- Job: keeps a carbon strip along the keel of a drone's fuselage from buckling upward.
- The strip is 16 x 1.5 mm and bonded to the belly shell. Datum: its top face, 1 mm behind a frame. It runs flat for 205 mm aft, then rises 2.6 mm by 265 mm and 7.5 mm by 315 mm.
- Above it lies a fuel tank with a flat underside, 17.3 mm over the datum. It must not touch.
- The next frame stands 365 mm aft of the datum.
- Load: the tail pushes down with 380 N, 1,570 mm behind the datum, which compresses the strip.
- Inside the fuselage, dry, -20 to 70 °C.
- 12 a year.

The strip has ample area but hardly any depth: at 130 GPa its bending stiffness is only 0.6 N m2. A light upright rib bonded along its middle cures that. I cut it from 6 mm plywood, which glues well and can be laser-cut to the keel's curve, so the joint stays thin over its whole length.

The tank is level while the keel rises, so the rib tapers from 11 mm deep in front to 5 mm at the rear. That leaves 6 mm under the tank in front and nearly 5 mm behind. The deep end is also where the tail's moment is greatest.

With plywood at 8 GPa, strip and rib together are about forty times as stiff as the bare strip in front, and six times at the thin end. The rib is 315 mm long and stops 50 mm short of the rear frame.

The model, in FreeCAD:

```python
"""Front keelson."""

import FreeCAD as App
import Part
from FreeCAD import Vector

THRUST_Z = 140  # thrust line, and the parting of fuselage and cowl
BOND = 0.15  # glue line
SKID_T = 6
BELLY = SKID_T + BOND
COWL_END, BOOM_END = 336, 2660
FUSELAGE = ((COWL_END, 190, BELLY, 258, 6, 7), (480, 190, BELLY, 264, 4.6, 7), (620, 190, BELLY, 276, 3.8, 7),
            (780, 190, BELLY, 292, 4, 7), (920, 190, BELLY, 297, 4, 7), (1100, 190, BELLY, 297, 4, 7),
            (1340, 180, BELLY, 292, 3.8, 7), (1520, 156, 22, 286, 3.4, 5), (1750, 118, 60, 276, 3, 3.2),
            (2000, 84, 86, 258, 2.6, 2.6), (2300, 56, 98, 232, 2.3, 2.3), (BOOM_END, 40, 102, 192, 2.2, 2.2))
SHELL, LEAN = 1.85, 0.055  # wall of the two formed shells, and their draft
PLY = 9
FRAMES_Y = (1125, 1500, 1900, 2300)
STRIP_W = 16
STRIP_T = 1.5
STRIPS = {0: FRAMES_Y[0] + PLY + 1, 1: 1775, -1: FRAMES_Y[0] + PLY + 1}  # where they start: at the seam, the crown and the keel
KEELSON_T, KEELSONS = 6, {"Front keelson": ((STRIPS[-1], 1450), (11, 5)), "Rear keelson": ((FRAMES_Y[1] + PLY + BOND, FRAMES_Y[3] - BOND), (20, 16))}


def curve(points):
    spline = Part.BSplineCurve()
    spline.interpolate(Points=points, Parameters=[float(k) for k in range(len(points))])
    return spline.toShape()


def between(rows, steps, s):
    """The row at s on curves that pass through the given rows without overshooting them."""
    rates = [[(v - u) / h for u, v in zip(a, b)] for a, b, h in zip(rows, rows[1:], steps)]
    slopes = [rates[0], *([2 * p * q / (p + q) if p * q > 0 else 0 for p, q in zip(a, b)] for a, b in zip(rates, rates[1:])), rates[-1]]
    k = 0
    while k < len(steps) - 1 and s > steps[k]:
        s, k = s - steps[k], k + 1
    t, h = s / steps[k], steps[k]
    return tuple((1 + 2 * t) * (1 - t) ** 2 * a + t * (1 - t) ** 2 * h * p + t * t * (3 - 2 * t) * b + t * t * (t - 1) * h * q
                 for a, b, p, q in zip(rows[k], rows[k + 1], slopes[k], slopes[k + 1]))


def row_at(rows, y):
    return between(rows, [b[0] - a[0] for a, b in zip(rows, rows[1:])], y - rows[0][0])


def strip_seat(y, up):
    """How far from the thrust line a boom strip's outer face lies: at the seam (up = 0), the crown (1) or the keel (-1)."""
    _, w, z0, z1, n_top, n_low = row_at(FUSELAGE, y)
    halves, edge = {1: (z1 - THRUST_Z, n_top), -1: (THRUST_Z - z0, n_low)}, STRIP_W / 2
    reach = lambda a, b, n: a * (1 - (edge / b) ** n) ** (1 / n) - SHELL - BOND
    return reach(halves[up][0], w - LEAN * halves[up][0], halves[up][1]) if up else min(reach(w - LEAN * edge, h, n) for h, n in halves.values())


def keelson_line(name, y):
    """The heights of a keelson's lower and upper edge at y."""
    (y0, y1), (first, last) = KEELSONS[name]
    foot = THRUST_Z - strip_seat(y, -1) + STRIP_T + BOND
    return foot, foot + first + (last - first) * (y - y0) / (y1 - y0)


def make_keelson(name):
    """Cut to the keel's curve; its x is the aircraft's y, which runs aft, and its y is up. The brief's datum lies at x = 1135, y = 9.65."""
    y0, y1 = KEELSONS[name][0]
    stations = [y0 + (y1 - y0) * k / 16 for k in range(17)]
    lower, upper = ([Vector(y, keelson_line(name, y)[k], 0) for y in stations] for k in (0, 1))
    fore, aft = (Part.LineSegment(lower[k], upper[k]).toShape() for k in (0, -1))
    face = Part.Face(Part.Wire([curve(lower), aft, curve(upper), fore]))
    halves = [face.extrude(Vector(0, 0, z)) for z in (KEELSON_T / 2, -KEELSON_T / 2)]
    return halves[0].fuse(halves[1]).removeSplitter()


result = make_keelson('Front keelson')
Part.show(result)
```
